Four side ports on a high-vacuum chamber each need a neck between the chamber wall and a bolted flange: 80 necks a year.

Measure from the chamber's upright axis. The wall is a stainless 304 cylinder, 286 mm inside radius and 292 mm outside, with a round hole of 38.3 mm for each port. The port's axis is level and radial. The stainless 304 flange has a socket in its back, 38.2 mm across and 4.7 mm deep, whose floor lies 344 mm from the chamber's axis. At one port a ceramic sleeve 21 mm across reaches about 35 mm into the neck from the flange's end.

There is high vacuum inside and room air outside. The flange with whatever closes it weighs about 1 kg. Both joints must be leak-tight for good, and no crevice may open toward the vacuum that could have been sealed there.

The two holes call for a stock tube of 38.1 mm outside diameter. Stainless 304 matches both neighbours, so it can be TIG-welded at each end.

Air pressure asks for almost nothing: 0.1 × 19 / 1.6 = 1.2 MPa in a 1.6 mm wall. The flange's 10 N, some 60 mm out from the wall, adds well under 1 MPa. The wall is there to be welded without burning through, and its 34.9 mm bore passes the 21 mm sleeve easily.

The length runs from the socket's floor to the wall's inner face: 344 − 286 = 58 mm. One might expect the inner end to need a curved cut. Across a 38 mm hole, though, a wall of 286 mm radius falls away by only 0.6 mm. A square saw cut therefore ends almost flush all round, and the weld can be laid on the vacuum side. Sawing to length is the only forming step.

The model, in OpenSCAD:

```openscad
// Port tube. z runs outward along the port's axis; z = 0 is the end at the wall's inner face, 286 mm from the chamber's axis.

$fn = 96;

PIPE_WALL = 1.6;
CF_TUBE = 38.1;
PORT_TUBE_L = 58;
eps = 0.01;

module tube(d, wall, length) {
    difference() {
        cylinder(d = d, h = length);
        translate([0, 0, -eps])
            cylinder(d = d - 2 * wall, h = length + 2 * eps);
    }
}

module port_tube() {
    tube(CF_TUBE, PIPE_WALL, PORT_TUBE_L);
}

port_tube();
```
